Design the insulating foot that carries a satellite's receiving whip on its top plate.

- Datum: the plate's outer face, on the whip's axis. The plate is 4 mm thick, with a 12.1 mm hole on the axis and M3 threads at y = ±14.5.
- Solar cells leave a lane 22 mm wide along y; the film under them has an opening of 22 x 39 mm.
- The whip's metal ferrule is 12 mm in diameter, and its shoulder rests at z = 2. From there up to z = 31 it is live and must be steadied sideways.
- Below the shoulder is a 7 mm shank, 8 mm long, with a flat 2.6 mm from the axis on the +x side. The flat must set the whip's direction.
- A solder lug is clamped against the shank's lower end, at z = -6.
- Whip and ferrule weigh about 30 g; launch gives 10 g.
- Vacuum. Four a year.

The ferrule is live and the plate is earth, so the foot has to be an insulator. The load is only about 3 N. Acetal serves, and it turns and mills cleanly from bar.

The body is 18 mm in diameter and 28 mm high. Its 12.1 mm bore stops at z = 2 to seat the shoulder and steadies the ferrule over 26 mm, behind a wall of almost 3 mm. Below, a 12 mm spigot centres the foot in the plate and ends at z = -6, level with the shank, so that the lug can be clamped on metal. The opening through seat and spigot is a 7.1 mm keyhole, whose flat keeps the whip from turning.

The foot is 21 x 38 x 4 mm, which leaves 0.5 mm to the cells on each side. Its two countersunk holes keep the M3 heads flush. A 1.2 mm fillet joins body and foot.

The model, in build123d:

```python
"""Whip base."""

from build123d import *

CLEAR = {2.5: 2.9, 3: 3.4, 4: 4.5, 5: 5.3}
SINK = {3: 6.72, 4: 8.96}
FOOT, FOOT_T, FOOT_R, FOOT_SCREW = (21, 38), 4, 3, 14.5
BASE_D, BASE_H, BASE_FLARE, BASE_SHOULDER = 18, 28, 1.2, 2
BASE_BORE, BASE_SEAT, SPIGOT_D, SPIGOT_L = 12.1, 2, 12, 6
SHANK_D, SHANK_FLAT, SHANK_L, KEYHOLE_R = 7, 2.6, BASE_SEAT + SPIGOT_L, 1.5
FIT, LEAD_IN = 0.1, 0.5  # play of a pilot, and its chamfer
UP = (Align.CENTER, Align.CENTER, Align.MIN)
DOWN = (Align.CENTER, Align.CENTER, Align.MAX)


def level(z):
    return Plane.XY.offset(z)


FOOT_SCREWS = [(0, FOOT_SCREW), (0, -FOOT_SCREW)]


def foot_outline():
    with BuildSketch() as outline:
        RectangleRounded(*FOOT, FOOT_R)
    return outline.sketch


def keyhole():
    """Takes the ferrule's shank, and clocks the whip by its flat."""
    r = (SHANK_D + FIT) / 2
    with BuildSketch() as hole:
        Rectangle(SHANK_FLAT + FIT / 2, 2 * r, align=(Align.MIN, Align.CENTER))
        fillet(hole.vertices().group_by(Axis.X)[-1], KEYHOLE_R)
        with BuildLine():
            back = CenterArc((0, 0), r, 90, 180)
            Line(back @ 1, back @ 0)
        make_face()
    return hole.sketch


with BuildPart() as part:
    extrude(foot_outline(), FOOT_T)
    Cylinder(BASE_D / 2, BASE_H, align=UP)
    round_edges = part.edges().filter_by(GeomType.CIRCLE).filter_by(lambda e: abs(e.radius - BASE_D / 2) < 0.01).sort_by(Axis.Z)
    fillet(round_edges[-1], BASE_SHOULDER)
    fillet(round_edges[0], BASE_FLARE)
    Cylinder(SPIGOT_D / 2, SPIGOT_L, align=DOWN)
    chamfer(part.edges().sort_by(Axis.Z)[0], LEAD_IN)
    with Locations((0, 0, BASE_H)):
        Hole(BASE_BORE / 2, BASE_H - BASE_SEAT)
    extrude(level(-SPIGOT_L) * keyhole(), SHANK_L, (0, 0, 1), mode=Mode.SUBTRACT)
    with Locations(*[(x, y, FOOT_T) for x, y in FOOT_SCREWS]):
        CounterSinkHole(CLEAR[3] / 2, SINK[3] / 2, FOOT_T, 90)

result = part.part
```
